- Fixed axle for an idler gear in a wheel drive's gear case.
- It stands in an 8 mm hole through a 9 mm aluminium wall. The wall's outer face must stay free, as a frame bolts against it.
- It carries a 608 ball bearing: 8 bore, 7 wide, inner ring 12.5 outside. The bearing sits from 2 to 9 mm above the wall's inner face.
- The case's roof is 11.5 above that face.
- Side load: up to 1.05 kN at the bearing's middle, from either side.
- Greased inside, wet outside. Quantity 1440 a year.

The pin is a cantilever, so its root decides. 1050 N at 5.5 mm gives 5.8 N m, and on an 8 mm section that is 5800 / (π × 8³ / 32) = 115 MPa. Free-cutting 303 stainless takes this without hardening, and one lathe operation makes the piece.

The lower end is 0.03 over the hole's size and is pressed in, so nothing needs a screw or a nut outside. It ends 0.5 short of the outer face. A 12 mm collar, 2 high, stops the pin at the right depth and sets the bearing's height; it touches only the inner ring. The upper journal is a light press for the bearing and ends level with it, clear of the roof.

The model, in build123d:

```python
"""Drop pin."""

from functools import cache
from build123d import *

PRESS = 0.03
SEAT = 0.02
CASE_IN = 100
CASE_SEAM = 109


def outline(*corners):
    """A polygon; a third number rounds that corner."""
    area = sum(p[0] * q[1] - q[0] * p[1] for p, q in zip(corners, corners[1:] + corners[:1]))
    with BuildSketch(mode=Mode.PRIVATE) as s:
        Polygon(*[c[:2] for c in corners[::1 if area > 0 else -1]], align=None)
        for c in corners:
            if len(c) > 2 and c[2]:
                fillet(s.vertices().sort_by_distance((*c[:2], 0))[0], c[2])
    return s.sketch


def spin(*profile, at=(Location(),), mode=Mode.ADD):
    """Revolves a profile of (radius, z) about the z of each place."""
    solid = revolve(Plane.XZ * outline(*profile), Axis.Z, mode=Mode.PRIVATE).solid()
    add([place * solid for place in at], mode=mode)


def stepped(start, steps, lead):
    """Half the section of diameters (d, to z) in a row, chamfered by lead at both ends (negative for a bore)."""
    points = []
    for d, end in steps:
        points += [(d / 2, start), (d / 2, end)]
        start = end
    (r0, z0), (r1, z1) = points[0], points[-1]
    if lead:
        points = [(r0 - lead, z0), (r0, z0 + abs(lead)), *points[1:-1], (r1, z1 - abs(lead)), (r1 - lead, z1)]
    return [(0, z0), *points, (0, z1)]


def shaft(start, *steps, lead=0.3, at=(Location(),)):
    spin(*stepped(start, steps, lead), at=at)


@cache
def make_drop_pin():
    with BuildPart() as p:
        shaft(CASE_IN - CASE_SEAM + 0.5, (8 + PRESS, 0), (12, 2), (8 + SEAT / 4, 9))
    return p.part


result = make_drop_pin()
```
